Customers bolt their grippers to this part, the last link of a 20 kg robot arm. It sits on the output of a strain-wave reducer.

- Tool side: ISO 9409-1-50-4-M6, that is a 63 mm spigot, a 31.5 H7 recess 6 mm deep, four M6 threads on a 50 mm circle, and a 6 H7 dowel hole on the same circle.
- Reducer side: a flat face 60 mm across with a 20 mm bore in its middle, and eight M5 threads on a 44 mm circle.
- The reducer's grease reaches that bore. It must not creep into the screw holes, and old grease must be able to leave here.
- Peak loads: 69 N m of twist and, in an emergency stop, 190 N m of tilt.
- Tools are changed often.
- The zero position must be visible from the side.
- Keep it short: each millimetre adds to the wrist's load.
- 1,500 a year.

Two screw circles only 3 mm apart in radius have to share one small disc. The eight M5 holes are turned by 22.5° from the M6 threads and the dowel hole. That leaves 1.6 mm of metal beside the sunk M5 heads, and 1.25 mm to the recess.

The disc is 14 mm thick: the heads seat 8 mm above the reducer and stay below the tool face. At roughly 6.5 kN of preload each, friction carries 8 × 6,500 × 0.15 × 0.022 ≈ 170 N m, more than twice the peak twist.

A 4 mm spigot centres the flange in the reducer's bore. Round it, inside the screw circle, a groove takes a thin O-ring that keeps grease from the holes. A threaded M6 hole through the middle is the grease outlet.

Turning makes every locating diameter true to one axis. The steel is 42CrMo4, because the M6 threads are used at every tool change. A drilled spot on the rim marks zero.

The model, in OpenSCAD:

```openscad
// Tool flange.

$fn = 96;
eps = 0.5;

LEAD = 0.5;
FIT = 0.04;  // comes off a spigot or shaft that slides into an H7 bore
THREAD = 6;  // threads are plain, at their major diameter
CLEARANCE = 5.5;
COUNTERBORE = 10;
POINT = 140;  // drill point
DOWEL = 6;

THIN_CORD = 1.8;
THIN_GROOVE = [2.5, 1.35];  // for the faces round the strain wave reducers: width, depth

WAVE_OUT_PCD = 44;
WAVE_OUT_BORE = 20;

FLANGE_T = 14;
START = -4;
TOOL_SPIGOT = 63;
TOOL_RECESS = [31.5, 6];
TOOL_PCD = 50;
TOOL_FLANGE_GROOVE = 28;
FLOOR = FLANGE_T - TOOL_RECESS[1];
SEAT = 8;  // under the heads of the wave output screws
MARK = [3, 1.5];  // diameter, depth

// Evenly spaced places on a bolt circle, half a step off the x axis unless "start" says otherwise.
module circle_of(pcd, count, start = undef) {
    first = is_undef(start) ? 180 / count : start;
    for (k = [0 : count - 1])
        rotate([0, 0, first + 360 * k / count])
            translate([pcd / 2, 0, 0])
                children();
}

module through_hole(d, low, high) {
    translate([0, 0, low - eps])
        cylinder(d = d, h = high - low + 2 * eps);
}

// The turned body, outer corners broken.
module turned() {
    spigot = (WAVE_OUT_BORE - FIT) / 2;
    outside = TOOL_SPIGOT / 2;
    recess = TOOL_RECESS[0] / 2;
    rotate_extrude()
        polygon([
            [0, START],
            [spigot - LEAD, START], [spigot, START + LEAD],
            [spigot, 0],
            [outside - LEAD, 0], [outside, LEAD],
            [outside, FLANGE_T - LEAD], [outside - LEAD, FLANGE_T],
            [recess + LEAD, FLANGE_T], [recess, FLANGE_T - LEAD],
            [recess, FLOOR],
            [0, FLOOR]
        ]);
}

// The groove for a thin O-ring in the face at z = 0.
module face_groove(ring) {
    width = THIN_GROOVE[0];
    depth = THIN_GROOVE[1];
    rotate_extrude()
        translate([(ring + THIN_CORD - width) / 2, -0.01])
            square([width, depth + 0.01]);
}

module wave_output_screw() {
    through_hole(CLEARANCE, 0, SEAT);
    translate([0, 0, SEAT])
        cylinder(d = COUNTERBORE, h = FLANGE_T - SEAT + eps);
}

// A drilled spot. The spots on two links line up when their axis is at zero: lower arm upright, forearm level, flange forward
module zero_mark() {
    r = MARK[0] / 2;
    depth = MARK[1];
    translate([-TOOL_SPIGOT / 2, 0, 4])
        rotate([0, 90, 0])
            rotate_extrude()
                polygon([
                    [0, -eps], [r, -eps], [r, depth],
                    [0, depth + r / tan(POINT / 2)]
                ]);
}

difference() {
    turned();
    face_groove(TOOL_FLANGE_GROOVE);
    circle_of(WAVE_OUT_PCD, 8) wave_output_screw();
    circle_of(TOOL_PCD, 4) through_hole(THREAD, 0, FLANGE_T);
    circle_of(TOOL_PCD, 1, 0) through_hole(DOWEL, 0, FLANGE_T);
    through_hole(THREAD, START, FLOOR);
    zero_mark();
}
```
